We need 15,000 planet gears a year for the slow stage of a gear motor, three in each. Every one meshes with a 25-tooth sun on the gearbox axis and a fixed 65-tooth ring, module 0.8 and 20 degrees. It turns at 543 rpm on a 6 mm pin whose centre is 18 mm from that axis.

An oil-filled bronze bush, 8 mm outside and 12 mm long, goes between gear and pin. From the carrier face as datum there is 13.7 mm to a loose thrust plate, and the gear may touch both. At peak each mesh pushes with up to 37 N and the pin carries 67 N. Machines stall and reverse often, and the grease is meant to last the gearbox's life.

The centre distance sets the tooth count: 18 = 0.8 x (25 + 20) / 2, so this gear has 20 teeth. Bending is slight, as 37 N is spread over 12.7 mm of tooth. Wear decides the material: 16MnCr5, turned, hobbed and case-hardened to 60 HRC. The case is only 0.16 mm deep, a fifth of the module, so the small teeth keep a tough core.

Hardening moves the bore, so the bush's seat is ground afterwards, to 7.98 mm for a light press. About 3 mm of steel is left between the seat and the tooth roots.

The gear is 13.5 mm long. At both ends an 11 mm hub stands 0.4 mm proud, so that smooth faces rub on carrier and plate while the tooth ends stay clear.

The model, in CadQuery:

```python
"""Output planet."""

import math
import cadquery as cq

EDGE = 0.3
MODULE, PRESSURE_ANGLE, BACKLASH = 0.8, 20, 0.04
PLANET_TEETH = 20
PLANET_D = MODULE * (PLANET_TEETH + 2)
BUSH_HOLE = 7.98
PLANET_HUB_D = 11
PLANET_HUB = 0.4
OUTPUT_PLANET_LENGTH = 13.5


def polar(r, angle):
    return r * math.cos(math.radians(angle)), r * math.sin(math.radians(angle))


def chamfered(points):
    """(r, z) corners; a third number chamfers that corner."""
    out = []
    for k, (r, z, *size) in enumerate(points):
        if not size:
            out.append((r, z))
            continue
        for other in (points[k - 1], points[(k + 1) % len(points)]):
            share = size[0] / math.dist((r, z), other[:2])
            out.append((r + (other[0] - r) * share, z + (other[1] - z) * share))
    return out


def half_section(points):
    """The half section of a turned piece."""
    return cq.Workplane("XZ").polyline(chamfered(points)).close()


def flank(teeth, root, tip, backlash, steps=2):
    """(radius, half the tooth's angle) along an involute flank."""
    pitch = MODULE * teeth / 2
    base = pitch * math.cos(math.radians(PRESSURE_ANGLE))
    involute = lambda r: math.tan(math.acos(base / r)) - math.acos(base / r)
    start = max(base, root)
    radii = [start + (tip - start) * (k / steps) ** 1.3 for k in range(steps + 1)]
    return [(r, math.degrees((math.pi * MODULE / 2 - backlash) / (2 * pitch) + involute(pitch) - involute(r))) for r in radii]


def toothed(teeth, root, tip, backlash):
    """A spur gear's outline, with a tooth on x."""
    side = flank(teeth, root - 0.1, tip, backlash)
    foot = side[0][1]
    step = 360 / teeth
    gear = cq.Workplane("XY").moveTo(*polar(root, -foot))
    for k in range(teeth):
        turn = k * step
        right = [polar(r, turn - a) for r, a in side]
        left = [polar(r, turn + a) for r, a in side]
        gear = (
            gear.lineTo(*right[0])
            .threePointArc(right[1], right[2])
            .threePointArc(polar(tip, turn), left[2])
            .threePointArc(left[1], left[0])
            .lineTo(*polar(root, turn + foot))
            .threePointArc(polar(root, turn + step / 2), polar(root, (k + 1) % teeth * step - foot))
        )
    return gear.close()


def hobbed(teeth):
    return toothed(teeth, MODULE * (teeth / 2 - 1.25), MODULE * (teeth / 2 + 1.15), BACKLASH)


length = OUTPUT_PLANET_LENGTH

bore = BUSH_HOLE
blank = half_section([(bore / 2, 0, EDGE), (PLANET_HUB_D / 2, 0), (PLANET_HUB_D / 2 + PLANET_HUB, PLANET_HUB), (PLANET_D / 2, PLANET_HUB, EDGE), (PLANET_D / 2, length - PLANET_HUB, EDGE),
                      (PLANET_HUB_D / 2 + PLANET_HUB, length - PLANET_HUB), (PLANET_HUB_D / 2, length), (bore / 2, length, EDGE)]).revolve(360, (0, 0), (0, 1))

result = blank.intersect(hobbed(PLANET_TEETH).extrude(length))
```
